Turns guide balls round at the end of a linear carriage and spreads its grease. Datum: screw axis and carriage end face.

- 4 mm balls: tracks at ±19.35, returns at ±11.95 (4.3 bores), 3.8 and 11 below the axis
- Rail: channel 40 wide, bed screws up to 16 below; vee flanks 2.0 from the track balls' centres
- Inner turn pieces, one a side: half-cylinders, radius 2.6, 12.6 tall, axis upright at ±15.65, centred 7.4 below; a tab 2.6 wide, 0.6 high on top
- Carriage: M2.5 screws at ±9, 6.3 above and ±6.3, 12 below; 2 mm holes, 3 deep, at ±13.5, 7 above
- Screw: 12 mm, passes through
- Seal plate: lies 7.5 from the carriage
- Four 0.8 mm wires hook in under that plate, 9.5 from the centre plane, tips 3.2 deep
- M3 grease nipple: 15 left, 2.8 above; feeds screw and all turns
- 3,000 a year

Curved ball ways, grease channels and wire beds in one small piece are work for a mould. Acetal runs well against steel balls.

The turns are 4.3 mm wide on a 3.7 mm radius. That takes 5.85 mm of the 7.5 mm thickness and leaves 1.65 mm of wall, or 0.55 mm under the wires' grooves. Scoops of 1.8 mm radius reach into the rail's vees, 0.2 mm off the flanks, and guide the balls out of the tracks. The mouths flare toward the return bores. A notch takes the turn piece's tab, so that piece fits one way only.

Grease channels 1 mm wide and 0.8 mm deep lie in the inner face, where the carriage closes them. They fork into three ways of about equal length, so that each gets its share.

Two tapered pins place the cap. It is 39 mm wide, 0.5 mm clear of the channel on each side. Cored recesses keep the walls even, and the M3 port is tapped after moulding.

The model, in CadQuery:

```python
"""End cap. The outer halves of the guide balls' turns; it lies on the block at z = 0"""

from math import acos, atan2, cos, degrees, hypot, radians, sin, tan
import cadquery as cq

LEAD_IN = 0.5
DRAFT = 1
PITCH = {2.5: 0.45, 3: 0.5, 4: 0.7, 5: 0.8}
CLEAR = {2.5: 2.9, 3: 3.4, 4: 4.5, 5: 5.5}
TRACK_X, TRACK_YS = 19.35, (-3.8, -11)
TRACK_MID, TRACK_PITCH = sum(TRACK_YS) / 2, TRACK_YS[0] - TRACK_YS[1]
TURN_R, RETURN_D, TURN_MOUTH_D = 3.7, 4.3, 4.8
TURN_X, RETURN_X = TRACK_X - TURN_R, TRACK_X - 2 * TURN_R
TRACKS, RETURNS = ([(side * x, y) for side in (-1, 1) for y in TRACK_YS] for x in (TRACK_X, RETURN_X))
WIRE_D = 0.8
WIRE_HOOK_X = 9.5
WIRE_HOOK_L = 2.7
WIRE_SLOT_X = 22.5
SCREW_D = 12
MOULDED_PLAY = 0.15
CAP_W, CAP_T, CAP_TOP, CAP_BOTTOM, CAP_R, CAP_BORE = 39, 7.5, 9.5, -15, 1.5, 13
CAP_SCREWS = [(side * x, y) for side in (-1, 1) for x, y in ((9, 6.3), (6.3, -12))]
CAP_PINS, CAP_PIN_D, CAP_PIN_L, CAP_PIN_PLAY = [(-13.5, 7), (13.5, 7)], 2, 2, 0.1
SCOOP_R, SCOOP_FROM = 1.8, 3.2
SPOOL_R, SPOOL_H = 2.6, TRACK_PITCH + 5.4
GATE_TAB_R, GATE_TAB_L, GATE_ROOM = 1.3, 0.6, 0.7  # the turn piece's gate is on a tab, which stands free in a notch of the cap and lets it in one way only
GREASE_PORT, GREASE_W, GREASE_DEPTH, GREASE_FEED_R, GREASE_BRANCH_R = (-15, 2.8), 1, 0.8, 8.1, 10.3
NIPPLE_D = 3
WIRE_GROOVE_W, WIRE_GROOVE_DEPTH, HOOK_BED_L = 1, 1.1, 1.3
CORING_DEPTH = 5.5
CAP_CORING = [(0, -10.9, 6.6, 4.4, 0), (15, 3, 5, 3.4, 0),  # x, y, length, width, angle
              *[(side * x, y, length, width, side * angle) for side in (-1, 1)
                for x, y, length, width, angle in ((10.2, 1.2, 4.6, 3.2, 90), (15, 7.1, 6, 1.8, 0), (7.3, TRACK_MID, 4.6, 3, 0))]]


def cap_outline(grow=0):
    return (
        cq.Sketch()
        .rect(CAP_W + 2 * grow, CAP_TOP - CAP_BOTTOM + 2 * grow)
        .vertices()
        .fillet(CAP_R + grow)
    )


def cones(points, z, bottom_r, top_r, height):
    """Upright cones that stand on the points at height z."""
    cone = cq.Solid.makeCone(bottom_r, top_r, height)
    return (
        cq.Workplane("XY", origin=(0, 0, z))
        .pushPoints(points)
        .eachpoint(lambda loc: cone.moved(loc), True)
    )


def cap_recesses():
    """What is sunk into an end cap's outer face: coring, and the beds of the retainers' hooks."""
    face = cq.Workplane("XY", origin=(0, 0, CAP_T))
    groove_x = (WIRE_HOOK_X + WIRE_SLOT_X - WIRE_GROOVE_W / 2) / 2
    bed_x = WIRE_HOOK_X + (HOOK_BED_L - WIRE_GROOVE_W) / 2
    grooves = (
        face.pushPoints([(side * groove_x, y) for side in (-1, 1) for y in TRACK_YS])
        .rect(WIRE_SLOT_X - WIRE_HOOK_X + WIRE_GROOVE_W / 2, WIRE_GROOVE_W)
        .extrude(-WIRE_GROOVE_DEPTH)
    )
    beds = (
        cq.Workplane("XY", origin=(0, 0, CAP_T))
        .pushPoints([(side * bed_x, y) for side in (-1, 1) for y in TRACK_YS])
        .rect(HOOK_BED_L, WIRE_GROOVE_W)
        .extrude(-(WIRE_HOOK_L + WIRE_D))
    )
    recesses = grooves.union(beds)
    for x, y, length, width, angle in CAP_CORING:
        recesses = recesses.union(
            cq.Workplane("XY", origin=(x, y, CAP_T))
            .slot2D(length, width, angle)
            .extrude(-CORING_DEPTH, taper=DRAFT)
        )
    return recesses


def polar(radius, angle):
    return radius * cos(radians(angle)), radius * sin(radians(angle))


def grease_arc(radius, start, end):
    """A round-ended groove along an arc about the origin."""
    inner, outer, middle = radius - GREASE_W / 2, radius + GREASE_W / 2, (start + end) / 2
    tip_r, tip_angle = hypot(radius, GREASE_W / 2), degrees(atan2(GREASE_W / 2, radius))
    return (
        cq.Workplane("XY")
        .moveTo(*polar(outer, start))
        .threePointArc(polar(outer, middle), polar(outer, end))
        .threePointArc(polar(tip_r, end + tip_angle), polar(inner, end))
        .threePointArc(polar(inner, middle), polar(inner, start))
        .threePointArc(polar(tip_r, start - tip_angle), polar(outer, start))
        .close()
        .extrude(GREASE_DEPTH)
    )


def grease_ways():
    """The feed runs from the port to a fork under the screw. From there one branch goes on to the screw and one to each side's turns, all about 15 long."""
    port, fork = degrees(atan2(GREASE_PORT[1], GREASE_PORT[0])), degrees(acos(-TRACK_MID / GREASE_BRANCH_R))
    branch_x, turn_x = GREASE_BRANCH_R * sin(radians(fork)), RETURN_X - GREASE_W / 2
    ways = grease_arc(GREASE_FEED_R, port, 360).union(grease_arc(GREASE_BRANCH_R, 270 - fork, 270 + fork))
    for angle, inner, outer in ((port, GREASE_FEED_R, hypot(*GREASE_PORT)), (270, GREASE_FEED_R, GREASE_BRANCH_R), (0, SCREW_D / 2, GREASE_FEED_R)):
        ways = ways.union(
            cq.Workplane("XY")
            .transformed(rotate=(0, 0, angle))
            .center((inner + outer) / 2, 0)
            .rect(outer - inner, GREASE_W)
            .extrude(GREASE_DEPTH)
        )
    for side in (-1, 1):
        ways = ways.union(
            cq.Workplane("XY", origin=(side * (branch_x + turn_x) / 2, TRACK_MID, 0))
            .rect(turn_x - branch_x, GREASE_W)
            .extrude(GREASE_DEPTH)
        ).union(
            cq.Workplane("XY", origin=(side * turn_x, TRACK_MID, 0))
            .rect(GREASE_W, TRACK_PITCH)
            .extrude(GREASE_DEPTH)
        )
    return ways


def turn_room():
    """The room in an end cap for two turns and their inner piece: half a section, swung about Y through the half above z = 0."""
    spool_r, spool_y = SPOOL_R + MOULDED_PLAY / 2, SPOOL_H / 2 + MOULDED_PLAY
    near, middle, far = (TRACK_PITCH - RETURN_D) / 2, TRACK_PITCH / 2, (TRACK_PITCH + RETURN_D) / 2
    tab_r, tab_y = GATE_TAB_R + GATE_ROOM, SPOOL_H / 2 + GATE_TAB_L + GATE_ROOM
    return (
        cq.Workplane("XY")
        .moveTo(0, -spool_y)
        .lineTo(spool_r, -spool_y)
        .lineTo(spool_r, -far)
        .lineTo(TURN_R, -far)
        .threePointArc((TURN_R + RETURN_D / 2, -middle), (TURN_R, -near))
        .lineTo(spool_r, -near)
        .lineTo(spool_r, near)
        .lineTo(TURN_R, near)
        .threePointArc((TURN_R + RETURN_D / 2, middle), (TURN_R, far))
        .lineTo(spool_r, far)
        .lineTo(spool_r, spool_y)
        .lineTo(tab_r, spool_y)
        .lineTo(tab_r, tab_y)
        .lineTo(0, tab_y)
        .close()
        .revolve(180, (0, 0, 0), (0, -1, 0))
    )


tapped = True

cap = (
    cq.Workplane("XY", origin=(0, (CAP_TOP + CAP_BOTTOM) / 2, 0))
    .placeSketch(
        cap_outline(-CAP_T * tan(radians(DRAFT))),
        cap_outline().moved(cq.Location(cq.Vector(0, 0, CAP_T))),
    )
    .loft(ruled=True)
)
# Scoops reach into the rail's tracks
cap = cap.union(cones(TRACKS, SCOOP_FROM, SCOOP_R - (CAP_T - SCOOP_FROM) * tan(radians(DRAFT)), SCOOP_R, CAP_T - SCOOP_FROM))
for x in (-TURN_X, TURN_X):
    cap = cap.cut(turn_room().translate((x, TRACK_MID, 0)))
# The turns flare toward the return bores
cap = cap.cut(cones(RETURNS, 0, TURN_MOUTH_D / 2, TURN_MOUTH_D / 2 - LEAD_IN, LEAD_IN))
cap = cap.union(cones(CAP_PINS, -CAP_PIN_L, CAP_PIN_D / 2 - 0.2, (CAP_PIN_D - CAP_PIN_PLAY) / 2, CAP_PIN_L))
cap = cap.cut(cones([(0, 0)], 0, CAP_BORE / 2 + CAP_T * tan(radians(DRAFT)), CAP_BORE / 2, CAP_T))
outer_face = cq.Workplane("XY", origin=(0, 0, CAP_T))
cap = cap.copyWorkplane(outer_face).pushPoints(CAP_SCREWS).hole(CLEAR[2.5])
cap = (
    cap.copyWorkplane(outer_face)
    .pushPoints([GREASE_PORT])
    .hole(NIPPLE_D if tapped else NIPPLE_D - PITCH[NIPPLE_D])
)
cap = cap.cut(grease_ways())
cap = cap.cut(cap_recesses())

result = cap
```
